We need the piece that closes a slit sleeve onto the 30 mm shin tube of a prosthetic knee. Take the sleeve's lower end as z = 0. The sleeve is 34 mm outside and 22 mm long, and ends above in a 41 mm barrel with an R1.5 fillet in the corner. Its slit is 2.5 mm wide and faces forward. A shallow notch crosses the sleeve's front at z = 12.5, cut by a 6.6 mm bore whose axis lies 19.5 mm ahead of the sleeve's axis; use it to stop your piece from turning or sliding off. The tube must resist 50 N m of twist. Fitters work from one side with a hex key, and the leg meets sweat and rain. Quantity: 400 a year.

The ring must squeeze evenly and open again for realignment, so I use a split ring with one M6 cap screw. At 10 N m the screw pulls about 10 / (0.2 × 0.006) = 8.3 kN. With friction of 0.15 the ideal grip is 2π × 0.15 × 8.3 kN × 15 mm = 117 N m, less what closing the sleeve takes; the rest is to be tested.

It is milled from 7075 for low mass, and anodised against sweat. The ring is 43 mm across and 18 mm high, with a 34.06 mm bore. Its 4.5 mm back wall sees about 105 MPa of mean hoop tension. The screw passes 19.5 mm ahead of the axis, so its shank lies in the sleeve's notch. The head sits in a counterbore, and the far lug is tapped, so no nut is needed. A 1.5 mm chamfer at the top of the bore clears the sleeve's fillet. The lug's nose is rounded.

The model, in FreeCAD:

```python
"""Clamp ring. The origin is on the sleeve's axis at the ring's mid-height, 12.5 mm above the sleeve's lower end; +x is rearward, +z up."""

import math

import FreeCAD as App
import Part
from FreeCAD import Vector

HALF = 19.5  # length of the counterbore's cut, from the head's seat out past the lug's side
LEAD = 0.3
SLEEVE_D = 34
SLEEVE_BLEND = 1.5  # the leg's bending moment passes this corner
SLIT_W = 2.5
RING_D = 43
RING_H = 18
RING_EDGE = 0.5
RING_PLAY = 0.06
LUG_TIP, LUG_HALF, CLAMP_X, CLAMP_SEAT, CLAMP_BORE_D, CLAMP_HOLE_D = -27, 15, -19.5, -10.5, 10.5, 6.6


def polar(r, angle, about=(0, 0)):
    return about[0] + r * math.cos(math.radians(angle)), about[1] + r * math.sin(math.radians(angle))


def heading(p, q):
    return math.degrees(math.atan2(q[1] - p[1], q[0] - p[0]))


Y = Vector(0, 1, 0)
Z = Vector(0, 0, 1)


def tangent(p, rp, q, rq, side):
    """The two ends of the common tangent of two circles; side 1 lies left of the way from p to q."""
    angle = heading(p, q) + side * math.degrees(math.acos((rp - rq) / math.dist(p, q)))
    return polar(rp, angle, p), polar(rq, angle, q)


def ring_outline():
    near, far = (LUG_TIP, -LUG_HALF), (LUG_TIP, LUG_HALF)
    a = Vector(*near, 0)
    b = Vector(*tangent(near, 0, (0, 0), RING_D / 2, -1)[1], 0)
    c = Vector(*tangent(far, 0, (0, 0), RING_D / 2, 1)[1], 0)
    d = Vector(*far, 0)
    return Part.Face(Part.Wire([
        Part.LineSegment(a, b).toShape(),
        Part.Arc(b, Vector(RING_D / 2, 0, 0), c).toShape(),
        Part.LineSegment(c, d).toShape(),
        Part.LineSegment(d, a).toShape(),
    ]))


def make_clamp_ring():
    ring = ring_outline().translated(Z * (-RING_H / 2)).extrude(Z * RING_H)
    edges = [e for e in ring.Edges
             if abs(e.CenterOfMass.z) > RING_H / 4 and e.CenterOfMass.x > LUG_TIP + 1]
    ring = ring.makeChamfer(RING_EDGE, edges)

    # round nose of the lug
    nose = Part.makeBox(RING_H, 2 * RING_D, 2 * RING_H, Vector(LUG_TIP - RING_H / 2, -RING_D, -RING_H))
    nose = nose.cut(Part.makeCylinder(RING_H / 2, 2 * RING_D, Vector(LUG_TIP + RING_H / 2, -RING_D, 0), Y))
    ring = ring.cut(nose)

    r = (SLEEVE_D + RING_PLAY) / 2
    for s, lead in ((-1, LEAD), (1, SLEEVE_BLEND)):
        profile = Part.makePolygon([
            Vector(0, 0, 0),
            Vector(-r, 0, 0),
            Vector(-r, 0, s * (RING_H / 2 - lead)),
            Vector(-r - lead, 0, s * RING_H / 2),
            Vector(0, 0, s * RING_H / 2),
            Vector(0, 0, 0),
        ])
        ring = ring.cut(Part.Face(profile).revolve(Vector(0, 0, 0), Z, 360))

    ring = ring.cut(Part.makeBox(RING_D, SLIT_W, 2 * RING_H, Vector(LUG_TIP - RING_D / 2, -SLIT_W / 2, -RING_H)))

    seat = Vector(CLAMP_X, CLAMP_SEAT, 0)
    ring = ring.cut(Part.makeCylinder(CLAMP_BORE_D / 2, HALF, seat - Y * HALF, Y))
    ring = ring.cut(Part.makeCylinder(CLAMP_HOLE_D / 2, -CLAMP_SEAT, seat, Y))
    ring = ring.cut(Part.makeCylinder(6 / 2, RING_D, seat, Y))
    return ring


result = make_clamp_ring()
Part.show(result)
```
